Three identical posts hold the two plates of a 38 g quadcopter apart.

- Distance between the plates: 15 mm.
- Each end is held by an M2 x 5 screw with a locking patch. The lower screw passes a 1.6 mm plate, the upper one a 1.0 mm plate.
- Soft mouldings with 3.2 mm bores are pushed over the post and must grip it by 0.3 mm without being cut.
- Axial load in a crash: no more than 10 N.
- Used indoors and outdoors in dry weather, and handled during repairs, when the screws come out and go back.
- 9,000 a year.

The mouldings' bores and the grip they need make the post 3.5 mm across, and the plates make it 15 mm long. Aluminium 6061-T6 turns well and holds an M2 thread through repeated repairs. Round the thread 0.75 mm of wall remains, a section of 6.5 mm², so 10 N is only 1.5 MPa.

The screws reach 3.4 mm into the lower end and 4.0 mm into the upper one. Both ends are tapped 5.5 mm deep, so neither screw bottoms and the post fits either way up. The 1.6 mm tapping hole runs right through. A 0.2 mm chamfer on the edges lets the soft bores slide on without being cut. The posts are turned from bar, drilled and tapped from both ends, then anodised black.

The part in build123d (millimetres):

```python
"""Post."""

from build123d import *

POST_D = 3.5
POST_H = 15
POST_CORE, POST_THREAD, POST_CHAMFER = 1.6, 5.5, 0.2
UP = (Align.CENTER, Align.CENTER, Align.MIN)

with BuildPart() as post:
    Cylinder(POST_D / 2, POST_H, align=UP)
    chamfer(post.edges().filter_by(GeomType.CIRCLE), POST_CHAMFER)
    Hole(POST_CORE / 2)
    with Locations((0, 0, 0), (0, 0, POST_H - POST_THREAD)):
        Cylinder(1, POST_THREAD, align=UP, mode=Mode.SUBTRACT)  # M2

result = post.part
```
